The standing platform of a mower needs a rim that stiffens its floor and joins it to two hinge plates. From the middle of the hinge axis, with y forward and z up, the floor's top lies at z = -184 mm and reaches back to about y = -515. The hinge plates stand at x = ±287 to 292. Rubber bumpers support the platform at y = -138. An operator's 1,200 N may act at y = -500, near the rear edge. The drive tyres, of 254 mm radius, turn about an axle at y = 110, z = -221, and their inner sides are at x = ±334. Boots, mud and washing are normal. One platform per machine, 3,000 machines a year.

One continuous bent tube gives a rim without joints at the rear, where boots and kerbs strike. It lies on the floor's edge, runs forward along both sides, then rises beside the hinge plates to 81 mm above the hinge axis.

The load acts 362 mm behind the bumpers: 434 N·m, shared by two sides. Tube of 28 × 2.5 mm in S355 then sees 185 MPa without counting the floor, about half its yield.

The sides stand 692 mm apart between centres at the front of the floor, wider than the space between the tyres. The rising arms therefore slope up behind the tyres, at least 18 mm clear of the tread, and close in to 612 mm.

Bends of 125 mm radius at the rear and 60 mm elsewhere, all over two tube diameters, suit a CNC bender. The tube is welded to floor and hinge plates, then powder-coated.

The model, in CadQuery:

```python
"""Platform loop.

Here y runs forward from the drive axle and z up from the ground; the hinge axis is at y = -110, z = 475.
"""

import math

import cadquery as cq

FLOOR_Z = 291
LOOP_D = 28
LOOP_WALL = 2.5
LOOP_Z = FLOOR_Z + LOOP_D / 2
LOOP = [(315, -626, LOOP_Z), (346, -305, LOOP_Z), (306, -185, 500), (306, -115, 556)]
LOOP_RADII = [125, 60, 60]


def bent(points, radii):
    """A line through the points, with rounded corners."""
    pts = [cq.Vector(*p) for p in points]
    edges = []
    start = pts[0]
    for before, corner, after, r in zip(pts, pts[1:], pts[2:], radii):
        u = (before - corner).normalized()
        v = (after - corner).normalized()
        half = u.getAngle(v) / 2
        setback = r / math.tan(half)
        arc_start = corner + u * setback
        arc_mid = corner + (u + v).normalized() * (r / math.sin(half) - r)
        arc_end = corner + v * setback
        edges.append(cq.Edge.makeLine(start, arc_start))
        edges.append(cq.Edge.makeThreePointArc(arc_start, arc_mid, arc_end))
        start = arc_end
    edges.append(cq.Edge.makeLine(start, pts[-1]))
    return cq.Wire.assembleEdges(edges)


def mirrored(half):
    return [(-p[0], *p[1:]) for p in half[::-1]] + list(half)


def tube(path, d, wall):
    section = cq.Plane(origin=path.startPoint(), xDir=(1, 0, 0), normal=path.tangentAt(0))
    return (
        cq.Workplane(section)
        .circle(d / 2)
        .circle(d / 2 - wall)
        .sweep(cq.Workplane(obj=path))
    )


def loop_line():
    return bent(mirrored(LOOP), LOOP_RADII[::-1] + LOOP_RADII)


result = tube(loop_line(), LOOP_D, LOOP_WALL)
```
